Front cover for a small pendulum housing. It carries the front bearing bush and locates the whole movement in the instrument. Heights are from the bulkhead, with the housing's centre 7.5 mm below the pivot.

- Housing: rim 66 mm across, ending at 22.5; its flange's front face is at 18.5. At 22.5 two pillars, 9 mm to either side of the pivot, end in pins 1.85 mm across and 2 mm tall.
- Bush: knurled, 5.9 mm across, pressed in from behind until its flange, 7.5 mm across, seats at 22.5. It must stay square to the arbor.
- Instrument floor: rear face at 25, with a 10.2 mm hole on the pivot; a dial covers the hole at 27.
- Three bosses of that floor end at 20.5, 38.5 mm from the housing's centre, at 30, 150 and 270 degrees. Screws of 2.2 mm come through from behind.
- Keeps out dust and stray drops, without a seal.
- 3,000 pieces a year, -5 to +50 °C.

The bush's seat and the pin holes decide whether the two bearings line up, so they should be formed together. An acetal moulding does this with one core, and acetal takes the press fit well.

The plate is 2 mm thick, from 22.5 to 24.5, and leaves 0.5 mm to the instrument's floor. A 10 mm boss on the pivot rises to 26.5. It locates the movement in the floor's hole and lengthens the bush's seat to 4 mm, which holds the bush square. The seat is 5.85 mm, 0.05 mm tight. Pin holes are 2 mm, so the pins enter with 0.15 mm of play.

For dust, a skirt laps the housing's rim down to the flange with 0.3 mm a side: a long, narrow path instead of a seal. The flange is 2 mm thick and fills the space between the housing's flange and the bosses. Its three ears have 2.6 mm holes, so the screws clamp it without cutting into it.

CAD program (FreeCAD, mm):

```python
"""Lid. Front plate; its skirt laps the cup's rim"""

import FreeCAD as App
import Part
from FreeCAD import Vector
from math import cos, radians, sin, tan

DRAFT = 1
WALL = 2
ROOT = 0.5
PIVOT_Y = 42.5
CUP_Y = 35
CUP_R = 31
JOINT_Z = 18.5
LID_Z = 22.5
OFFSET = PIVOT_Y - CUP_Y
LID_PLAY = 0.3
LID_BORE_R = CUP_R + WALL + LID_PLAY
LID_R = LID_BORE_R + WALL
PILLAR_X = 9
PIN_HOLE = 2
EARS, EAR_R, EAR_D, EAR_HOLE = (30, 150, 270), 38.5, 7, 2.6
BOSS_D = 10
BOSS_TOP = 26.5
BUSH_SEAT_D = 5.9
GRIP = 0.05


def polar(r, angle):
    return r * cos(radians(angle)), r * sin(radians(angle))


def drafted(r, height, base):
    """Upright disc that narrows upwards by the draft"""
    return Part.makeCone(r, r - height * tan(radians(DRAFT)), height, base)


def is_root(edge, z, d):
    """Whether an edge is circular and has about that diameter at that height."""
    curve = edge.Curve
    return (
        isinstance(curve, Part.Circle)
        and abs(curve.Center.z - z) < 0.01
        and abs(2 * curve.Radius - d) < 0.5
    )


EAR_SPOTS = [polar(EAR_R, angle) for angle in EARS]
PILLAR_SPOTS = [(-PILLAR_X, OFFSET), (PILLAR_X, OFFSET)]


def flange():
    """Flange of the lid, with three ears"""
    r = EAR_D / 2
    a = Vector(0, -r, JOINT_Z)
    b = Vector(EAR_R, -r, JOINT_Z)
    tip = Vector(EAR_R + r, 0, JOINT_Z)
    c = Vector(EAR_R, r, JOINT_Z)
    d = Vector(0, r, JOINT_Z)
    outline = Part.Wire([
        Part.LineSegment(a, b).toShape(),
        Part.Arc(b, tip, c).toShape(),
        Part.LineSegment(c, d).toShape(),
        Part.LineSegment(d, a).toShape(),
    ])
    ear = Part.Face(outline).extrude(Vector(0, 0, WALL))
    ears = [ear.rotated(Vector(0, 0, 0), Vector(0, 0, 1), angle) for angle in EARS]
    holes = [
        Part.makeCylinder(EAR_HOLE / 2, WALL, Vector(x, y, JOINT_Z))
        for x, y in EAR_SPOTS
    ]
    disc = Part.makeCylinder(LID_R, WALL, Vector(0, 0, JOINT_Z))
    return disc.multiFuse(ears).cut(holes)


top = LID_Z + WALL
plate = drafted(LID_R, top - JOINT_Z - WALL, Vector(0, 0, JOINT_Z + WALL))
plate = plate.makeFillet(WALL, [e for e in plate.Edges if is_root(e, top, 2 * LID_R)])
bore = Part.makeCylinder(LID_BORE_R, LID_Z - JOINT_Z, Vector(0, 0, JOINT_Z))
boss = drafted(BOSS_D / 2, BOSS_TOP - top, Vector(0, OFFSET, top))

lid = flange().fuse(plate).cut(bore).fuse(boss).removeSplitter()
roots = [
    e
    for e in lid.Edges
    if is_root(e, top, BOSS_D) or is_root(e, LID_Z, 2 * LID_BORE_R)
]
lid = lid.makeFillet(ROOT, roots)

depth = BOSS_TOP - JOINT_Z
bush_seat = Part.makeCylinder(
    (BUSH_SEAT_D - GRIP) / 2, depth, Vector(0, OFFSET, JOINT_Z)
)
pin_holes = [
    Part.makeCylinder(PIN_HOLE / 2, depth, Vector(x, y, JOINT_Z))
    for x, y in PILLAR_SPOTS
]

result = lid.cut([bush_seat] + pin_holes)
Part.show(result)
```
